Body of a bench-top opener: a reticle pod unlocks at its station, and the pod's shell parks to the left. Datum: station centre, underside; x right, y back.
- Deck face at 40 mm. Mass 10 kg and depth 360 mm at most. The near side of the lever's grip sweeps 210 mm from the centre.
- Registration pins: 6 mm shanks at (±76.2, −76), (0, 80).
- Latch pins, 3.8 mm thick, pass the deck at x ±62.5, y ±107.2 to ±112.5.
- Their T-shaped sliders, 140 mm across with 24 mm stems, run along y under the deck.
- Pivot bridge: upper face at 20.5 mm; 4 mm dowels at (±55, 0), 510 N each; M5 at (±55, ±28).
- M3 for guides: (±122.5, ±53), (±26, ±134.5). Shell rest: M3 at (−251 ± 70, ±70).
- A 3 mm cover closes the underside.
- Six feet, 12 mm high, under the cover: M4 at (84, ±107), (−135, ±100), (−374, ±100). Keepers under the sliders: M3 at (±19.1, ±58), (±19.1, ±90).
- Pick holder on the deck: M3 at (−378, −111), (−378, −79). Earth stud: M4 in the back face at x −160, 14 mm up.
- Static drains to earth. ISO class 5. 100 a year.

Station and rest must share one body of 10 kg at most. I mill it from a single 40 mm plate of aluminium 6061-T6. The outline is a 158 mm radius round the station with a 254 mm wide extension, about 144,000 mm². Solid, that is 144,000 × 40 mm³ × 2.7 g/cm³ = 15.6 kg, so the plate is hollowed from below and keeps a 6 mm deck. Ribs of 20 mm part the four hollows under the rest.

The hollow under the station takes the linkage, whose wear particles then fall onto the cover, away from the pod. Pads for the bridge and four rails for the sliders are left standing in it. Rails, pads and dowel holes are cut in one set-up, which lines the sliders up with the pivot. The rails stand 24.2 mm apart, 0.1 mm clear of a stem on each side.

The guides' threads are blind holes in the solid wall outside the hollow. The base is anodised, but pin seats, threads and the spot faces under the rest's screws stay bare, because the coating would insulate them.

CAD program (CadQuery, mm):

```python
"""Base."""

import math
import cadquery as cq

FOOT_H = 12
BASE_T = 40
DECK = FOOT_H + BASE_T
BASE_R = 158
BASE_W = 254
BASE_LEFT = 398  # station to the end of the extension
BASE_CORNER = 12
BASE_EDGE = 5
WAIST_R = 7  # where the round end meets the extension
REST_X = -251
DECK_T = 6
CEILING = DECK - DECK_T
COVER_T = 3
COVER_INSET = 8
CAVITY_R = 126
BAY_W, BAY_D = 156, 248  # room for the sliders' crossbars
CELL_L, CELL_W, CELL_RIB = 98, 78, 20  # hollows under the extension
CELLS = [(REST_X + sx * (CELL_L + CELL_RIB) / 2, sy * (CELL_W + CELL_RIB) / 2) for sx in (-1, 1) for sy in (-1, 1)]
POCKET_R = 10.5
FEET = [(x, s * y) for x, y in ((84, 107), (-135, 100), (-374, 100)) for s in (-1, 1)]
COVER_SCREWS = [(138, 0), (-378, 0)] + [(x, s * y) for x, y in ((0, 138), (-84, 107), (REST_X, 109)) for s in (-1, 1)]
EARTH_X = -160
EARTH_Z = 26
EARTH_DEEP = 14
LEVER_SWING = 60
BRIDGE_W = 84
BRIDGE_T = 15
BRIDGE_R = 6
BRIDGE_Z = FOOT_H + 5.5
BRIDGE_TOP = BRIDGE_Z + BRIDGE_T
PAD_X, PAD_W, PAD_PITCH = 55, 24, 28
BRIDGE_SCREWS = [(sx * PAD_X, sy * PAD_PITCH) for sx in (-1, 1) for sy in (-1, 1)]
BRIDGE_DOWELS = [(-PAD_X, 0), (PAD_X, 0)]
CRANK_R, PAST_CENTRE = 10, 3
DOWEL_D = 4
DOWEL_SEAT = 8
LINK_L = 46
STEM_W = 24
STEM_L = 56.5
SLIDER_PLAY = 0.1
RAIL_W, RAIL_L, RAIL_H, RAIL_R, RAIL_Y = 14, 44, 12, 2, 74
SLIDER_Z = CEILING - RAIL_H
RAIL_X = STEM_W / 2 + SLIDER_PLAY + RAIL_W / 2
KEEPER_PITCH = 32
KEEPER_YS = [s * RAIL_Y + k * KEEPER_PITCH / 2 for s in (-1, 1) for k in (-1, 1)]
KEEPER_SCREWS = [(s * RAIL_X, y) for y in KEEPER_YS for s in (-1, 1)]
LATCH_X = 62.5
LATCH_SLOT = 5


def crank_pin(swing=0):
    """The rear crank pin, with the lever swung so far from open."""
    angle = math.radians(90 - PAST_CENTRE + swing)
    return CRANK_R * math.cos(angle), CRANK_R * math.sin(angle)


def slider_y(swing=0):
    """The rear slider's link pin."""
    x, y = crank_pin(swing)
    return y + math.sqrt(LINK_L**2 - x**2)


LATCH_Y = slider_y() + STEM_L
LATCH_TRAVEL = slider_y() - slider_y(LEVER_SWING)
REG_X, REG_FRONT, REG_REAR = 76.2, 76, 80  # 150 mm SMIF port: two pins 152.4 apart and one midway
REG_PINS = [(-REG_X, -REG_FRONT), (REG_X, -REG_FRONT), (0, REG_REAR)]
REG_SHANK = 6
FRAME_W = 216
FRAME_D = 243
GUIDE_PLAY = 0.5
SIDE_GUIDE_X = FRAME_W / 2 + GUIDE_PLAY
SIDE_SLOT_AT = 14
SIDE_SLOT_PITCH = 106
END_GUIDE_Y = FRAME_D / 2 + GUIDE_PLAY
END_SLOT_PITCH = 52
END_SCREW_AT = 12.5
SIDE_GUIDE_SCREWS = [(sx * (SIDE_GUIDE_X + SIDE_SLOT_AT), sy * SIDE_SLOT_PITCH / 2) for sx in (-1, 1) for sy in (-1, 1)]
END_GUIDE_SCREWS = [(sx * END_SLOT_PITCH / 2, sy * (END_GUIDE_Y + END_SCREW_AT)) for sy in (-1, 1) for sx in (-1, 1)]
REST_SCREWS = [(REST_X + sx * 70, sy * 70) for sx in (-1, 1) for sy in (-1, 1)]
BOND_D, BOND_DEEP = 8, 0.5  # spot faces, left bare of anodising: the rest is earthed through its screws and their toothed washers
HOLDER_AT = (-378, -95)
HOLDER_SCREW_YS = (-16, 16)
HOLDER_SCREWS = [(HOLDER_AT[0], HOLDER_AT[1] + y) for y in HOLDER_SCREW_YS]
CLEAR = {2.5: 2.9, 3: 3.4, 4: 4.5, 5: 5.5, 6: 6.6}
CHAMFER = 0.8
TAPPED = {2.5: 9, 3: 10, 4: 14, 5: 15}  # depth of a blind hole by its thread
DOWEL_GRIP = 0.02


def level(z):
    return cq.Workplane("XY", origin=(0, 0, z))


def rods(points, diameter, z, length):
    """Round cutters that start at z and go up, or down if the length is negative."""
    return level(z).pushPoints(points).circle(diameter / 2).extrude(length)


def blocks(points, width, depth, radius, z, height):
    """Blocks with rounded corners."""
    return level(z).pushPoints(points).rect(width, depth).extrude(height).edges("|Z").fillet(radius)


def keyhole(inset, height):
    """A plate with the base's outline."""
    extension = cq.Workplane("XY", origin=(inset - BASE_LEFT, 0, 0)).box(
        BASE_LEFT - inset, BASE_W - 2 * inset, height, centered=(False, True, False)
    )
    return (
        cq.Workplane("XY")
        .circle(BASE_R - inset)
        .extrude(height)
        .union(extension)
        .edges("|Z and <X")
        .fillet(BASE_CORNER)
        .edges("|Z")
        .filter(lambda e: -BASE_R < e.Center().x < 0)
        .fillet(WAIST_R + inset)
    )


ceiling = CEILING - FOOT_H
base = keyhole(0, BASE_T)
base = base.faces(">Z").edges().fillet(BASE_EDGE)
base = base.faces("<Z").edges().chamfer(CHAMFER)
base = base.cut(keyhole(COVER_INSET, COVER_T))

# room for the linkage, and hollows
base = (
    base.cut(level(0).circle(CAVITY_R).extrude(ceiling))
    .cut(blocks([(0, 0)], BAY_W, BAY_D, POCKET_R, 0, ceiling))
    .cut(blocks(CELLS, CELL_L, CELL_W, POCKET_R, 0, ceiling))
)

# pads for the bridge
base = base.union(blocks(BRIDGE_DOWELS, PAD_W, BRIDGE_W, BRIDGE_R, ceiling, BRIDGE_TOP - CEILING))

# rails for the sliders
rails = [(sx * RAIL_X, sy * RAIL_Y) for sx in (-1, 1) for sy in (-1, 1)]
base = base.union(blocks(rails, RAIL_W, RAIL_L, RAIL_R, ceiling, SLIDER_Z - CEILING))

base = base.cut(
    level(ceiling)
    .rarray(2 * LATCH_X, 2 * LATCH_Y - LATCH_TRAVEL, 2, 2)
    .slot2D(LATCH_TRAVEL + LATCH_SLOT, LATCH_SLOT, 90)
    .extrude(DECK_T)
)
base = base.cut(rods(REG_PINS, REG_SHANK, BASE_T, -DECK_T))
base = base.cut(rods(REST_SCREWS, CLEAR[3], ceiling, DECK_T))
base = base.cut(rods(REST_SCREWS, BOND_D, ceiling, BOND_DEEP))

# M3
base = (
    base.cut(rods(SIDE_GUIDE_SCREWS + END_GUIDE_SCREWS + HOLDER_SCREWS, 3, BASE_T, -TAPPED[3]))
    .cut(rods(COVER_SCREWS, 3, COVER_T, TAPPED[3]))
    .cut(rods(KEEPER_SCREWS, 3, SLIDER_Z - FOOT_H, TAPPED[3]))
)
base = base.cut(rods(FEET, 4, COVER_T, TAPPED[4]))  # M4
base = base.cut(rods(BRIDGE_SCREWS, 5, BRIDGE_TOP - FOOT_H, TAPPED[5]))  # M5
base = base.cut(rods(BRIDGE_DOWELS, DOWEL_D - DOWEL_GRIP, BRIDGE_TOP - FOOT_H, DOWEL_SEAT))
base = base.cut(
    cq.Workplane("XZ", origin=(EARTH_X, BASE_W / 2, EARTH_Z - FOOT_H)).circle(4 / 2).extrude(EARTH_DEEP)  # M4
)

result = base
```
